The operator's panel of a cleaning robot lies on a flat cover, 320 wide and 436 mm long, that slopes up toward the back by 9.25°. Measured along the slope from the body's centre, it surrounds a 188 × 114 mm touchscreen, 3 mm thick, 96 forward. Two 16 mm push buttons with 24 mm bezels, 30 each side and 26 back, must be safe from sleeves; the cover is open there over 111 × 43 mm. A 22 mm stop switch sits 87 right and 147 back, and a power switch with a 26 mm bezel 87 left and 150 back. A lidar, 47 mm across and 0.1 kg, must stand level 153 back, with its foot 7 mm above the panel; it has two M3 threads 26 apart and a lead 12 ahead of its centre. A guard over it is held by four M3 screws from below, 34 each side, 138 and 156 back. Wet cloths wipe it daily. Make 4,000 a year.

Hands and wet cloths touch this panel all day, and it carries almost no load. I mould it in PC-ABS, 3 mm thick, level with the screen's glass, with a 0.3 mm gap round the screen and a 1 mm bevel round the rim.

The two push buttons sit on the floor of a slot, 104 × 36 mm and 14 mm deep. Their 3 mm bezels end 11 mm below the surface, so a sleeve passes over them. The slot's walls lean 5° so that it leaves the mould, and its outside still drops through the cover's opening.

The lidar needs a level foot on a sloping panel. A round pad rises from the face and is cut off level, which saves a wedge. It is hollow below, with a 2.5 mm wall, to avoid a sink mark. The stop switch clamps in a 22.3 mm hole. The power switch drops through a 27 mm one, so its bezel seats on the cover underneath.

CAD program (CadQuery, mm):

```python
"""Top deck: the operator's panel, drawn flat. z = 0 is its top face, x = y = 0 is the body's centre, forward is -y and left is +x."""

import cadquery as cq

SIDES = (1, -1)
WALL = 3
CLEAR = {3: 3.4, 4: 4.5, 5: 5.5, 6: 6.6}
DECK_PLAN = [(36, -221), (95, -211), (132, -187), (148, -125), (159, -25), (163, 71), (151, 145), (108, 194), (44, 216)]
DECK_Z, DECK_TILT = 549.5, 9.25
DECK = cq.Location((0, 0, DECK_Z), (1, 0, 0), DECK_TILT)  # the panel's place on the robot, with heights from the floor
EDGE_BREAK = 1
SCREEN = (188, 114)
SCREEN_Y = -96
SLOT, SLOT_Y, SLOT_DEEP, KEY_X, KEY_D = (104, 36), 26, 14, 30, 16
STOP_AT = (-87, 147)
STOP_HOLE = 22.3
POWER_AT = (87, 150)
POWER_BEZEL = 26
LIDAR_Y, LIDAR_Z, LIDAR_D, LIDAR_PITCH = 150, 581, 47, 26
LIDAR = cq.Location((0, LIDAR_Y, LIDAR_Z))  # its foot's place on the robot, measured level and from the floor; along the slope it is 153 back
CAGE_SCREWS = [(s * 34, y) for s in SIDES for y in (138, 156)]


def holes(places, d, depth, z=0):
    """Round cutters, d across, that run down from height z."""
    return cq.Workplane("XY", origin=(0, 0, z)).pushPoints(places).circle(d / 2).extrude(-depth)


def both(half):
    """A symmetric outline from its +x half."""
    return half + [(-x, y) for x, y in half[::-1]]


def outline(plan):
    """Points round a plan, each with its outward normal."""
    c, out = both(plan), []
    for i in range(len(c)):
        four = [c[(i + k - 1) % len(c)] for k in range(4)]
        for t in (0, 1 / 3, 2 / 3):
            weights = ((1 - t) ** 3, 3 * t**3 - 6 * t * t + 4, -3 * t**3 + 3 * t * t + 3 * t + 1, t**3)
            rates = (-((1 - t) ** 2), 3 * t * t - 4 * t, -3 * t * t + 2 * t + 1, t * t)
            x, y, dx, dy = (sum(w * p[k] for w, p in zip(ws, four)) / 6 for ws in (weights, rates) for k in (0, 1))
            out.append((cq.Vector(x, y, 0), cq.Vector(dy, -dx, 0).normalized()))
    return out


def ring(points, z):
    """A smooth closed curve through points, in two halves."""
    n = len(points)
    spot = lambda k: cq.Vector(points[k % n].x, points[k % n].y, z)
    way = lambda k: ((spot(k + 1) - spot(k - 1)) * 8 - spot(k + 2) + spot(k - 2)) * (1 / 12)
    spans = (range(n // 2 + 1), range(n // 2, n + 1))
    return cq.Wire.assembleEdges(
        [cq.Edge.makeSpline([spot(k) for k in s], tangents=[way(s[0]), way(s[-1])], parameters=list(s), scale=False) for s in spans]
    )


def plan_ring(plan, z, inset=0):
    return ring([p - n * inset for p, n in outline(plan)], z)


def slot(grow, deep, taper):
    """The push buttons' slot, grown all round, narrowing as it goes down."""
    return (
        cq.Workplane("XY", origin=(0, SLOT_Y, 0))
        .slot2D(SLOT[0] + 2 * grow, SLOT[1] + 2 * grow)
        .extrude(-deep, taper=taper)
    )


pad = cq.Plane(DECK.inverse * LIDAR)
pad_y = pad.origin.y


def lidar_post(inset, low):
    """A drafted post, cut off along the lidar's level pad."""
    above = cq.Workplane(pad).workplane(offset=-inset).rect(100, 100).extrude(50)
    return (
        cq.Workplane("XY", origin=(0, pad_y, low))
        .circle((LIDAR_D + 4) / 2 - inset)
        .extrude(20, taper=2)
        .cut(above)
    )


rings = [plan_ring(DECK_PLAN, z, inset) for z, inset in ((-WALL, 0), (-EDGE_BREAK, 0), (0, EDGE_BREAK))]
screen = (
    cq.Workplane("XY", origin=(0, SCREEN_Y, 0))
    .rect(SCREEN[0] + 0.6, SCREEN[1] + 0.6)
    .extrude(-WALL)
    .edges("|Z")
    .fillet(2)
)

result = (
    cq.Workplane(obj=cq.Solid.makeLoft(rings, True))
    .cut(screen)
    # slot for the push buttons
    .union(slot(2.5, SLOT_DEEP + 2.5, 5))
    .cut(slot(0, SLOT_DEEP, 5))
    .cut(slot(EDGE_BREAK, 2 * EDGE_BREAK, 45))
    .cut(holes([(s * KEY_X, SLOT_Y) for s in SIDES], KEY_D + 0.2, 20))
    .cut(holes([STOP_AT], STOP_HOLE, WALL))
    .cut(holes([POWER_AT], POWER_BEZEL + 1, WALL))
    .cut(holes(CAGE_SCREWS, CLEAR[3], WALL))
    # level pad for the lidar
    .union(lidar_post(0, 0))
    .cut(lidar_post(2.5, -WALL))
)
screw = pad.toWorldCoords((0, 0, 1))
result = result.cut(holes([(s * LIDAR_PITCH / 2, screw.y) for s in SIDES], 4, 6, screw.z))
result = result.cut(holes([(0, pad_y - 12)], 9, 15, 15))
```
